Design the axle for a cord roller in a prosthetic finger. Datum: mid-plane of the fork, +z toward the screw head.

The roller is brass, 4.76 mm long with a 3.3 mm bore, and runs greased between slot faces at z = ±2.55. The nylon cheeks have one 3.2 mm bore in line, open at z = −7.7 and ending at a shoulder at z = +4.8. Nothing may stand out of the open end.

A fully threaded 2-56 screw, 2.18 mm in diameter, comes down the axis from +z and ends between z = −7.1 and −7.4. It needs a thread to grip, and must not squeeze the fork onto the roller.

The cord loads the roller with up to 272 N. Sweat gets in. Quantity: 600 a year.

The load must go through this part and not the screw: even a plain 2.18 mm shank would bend at about 400 MPa. I make a stainless 303 tube, turned to one outside diameter.

At 3.25 mm it is 0.05 tight in both cheeks and has 0.05 of play in the roller. The bore is 2.35 mm, clear of the screw. As a simple beam between its seats it sees about 406 N mm, or 166 MPa; annealed 303 yields at 190 or more. At 3.0 mm outside it would reach about 245 MPa and bend.

It is 12.2 mm long, so from the shoulder it ends 0.3 mm below the open face. Only the last 3 mm are threaded. That part lies inside the far cheek, away from the greatest bending, and the screw engages at least 2.7 mm of it. Tightening draws the tube against the shoulder alone, so the fork cannot close on the roller. Edges are chamfered 0.15 mm, to keep length in the short near seat.

CAD program (build123d, mm):

```python
"""Roller sleeve. The origin is the middle of its length, which lies at z = -1.3 from the fork's mid-plane; +Z is toward the screw head."""

from build123d import *

ROLLER_SCREW = dict(d=2.18, pitch=0.454, pilot=1.75, core=1.85, clear=2.2, seat=2.35, head=4.1, length=14.3)  # 2-56 UNC x 9/16, threaded to the head
ROLLER_BORE = 3.3
ROLLER_PLAY, SLEEVE_LENGTH, SLEEVE_THREAD, SLEEVE_EDGE = 0.05, 12.2, 3, 0.15
SLEEVE_D, SLEEVE_BORE = ROLLER_BORE - ROLLER_PLAY, ROLLER_SCREW["seat"]

with BuildPart() as sleeve:
    Cylinder(SLEEVE_D / 2, SLEEVE_LENGTH)
    chamfer(sleeve.edges().filter_by(GeomType.CIRCLE), SLEEVE_EDGE)
    with Locations((0, 0, SLEEVE_LENGTH / 2)):
        CounterBoreHole(ROLLER_SCREW["d"] / 2, SLEEVE_BORE / 2, SLEEVE_LENGTH - SLEEVE_THREAD)

result = sleeve.part
```
